Between the handle and the head of a bug catcher wand runs a straight tube, which also houses a 3 mm push rod. Taking the handle's mouth as zero, the handle grips it in a 16.95 mm bore from 0 to 16 mm back and again at 31 mm back. Two opposite pegs, up to 3.9 mm thick, enter it from the sides 12 mm back. The ABS head has a 17.2 mm socket, 17 mm deep, that begins 406 mm ahead. A guide for the rod, made to suit the tube's bore, plugs the rear end and is pressed on it by a spring with up to 9.8 N. The head may be pushed sideways with 10 N, about 430 mm ahead of the handle; the tube may bend but must spring back. It should weigh no more than 40 g. The product is cheap, lives indoors and sells 100,000 a year.

A constant section suits extruded stock, sawn to length and cross-drilled, with no mould. ABS is cheap, and solvent cement bonds it to the ABS head.

The handle's bore sets 17 mm outside. With a 1.2 mm wall, the 10 N push gives 4,300 N·mm × 8.5 / 1,870 mm⁴ = 20 MPa at the handle's mouth, about half of what ABS stands. The head then moves some 65 mm sideways, which the brief allows. Aluminium would be far stiffer, but at this section it weighs 73 g against 28 g.

The length is 33 mm in the handle, 406 mm bare and 17 mm in the head: 456 mm. The rear 33 mm reaches past the second grip point and leaves a square end for the guide. One 4 mm hole goes through both walls, 12 mm behind the handle's mouth. It lies in the outer fibres for a sideways push, so samples should be bent that way.

The model, in FreeCAD:

```python
"""Tube."""

import FreeCAD as App
import Part
from FreeCAD import Vector

TUBE_D, TUBE_BARE = 17, 406
TUBE_WALL, TUBE_IN_HANDLE, TUBE_IN_HEAD, TUBE_PEG_X, TUBE_HOLE_D = 1.2, 33, 17, -12, 4

peg_hole = Part.makeCylinder(TUBE_HOLE_D / 2, 2 * TUBE_D, Vector(TUBE_PEG_X, 0, -TUBE_D))

start = Vector(-TUBE_IN_HANDLE, 0, 0)
length = TUBE_IN_HANDLE + TUBE_BARE + TUBE_IN_HEAD
outer = Part.makeCylinder(TUBE_D / 2, length, start, Vector(1, 0, 0))
bore = Part.makeCylinder(TUBE_D / 2 - TUBE_WALL, length, start, Vector(1, 0, 0))
tube = outer.cut(bore).cut(peg_hole)

result = tube
Part.show(result)
```
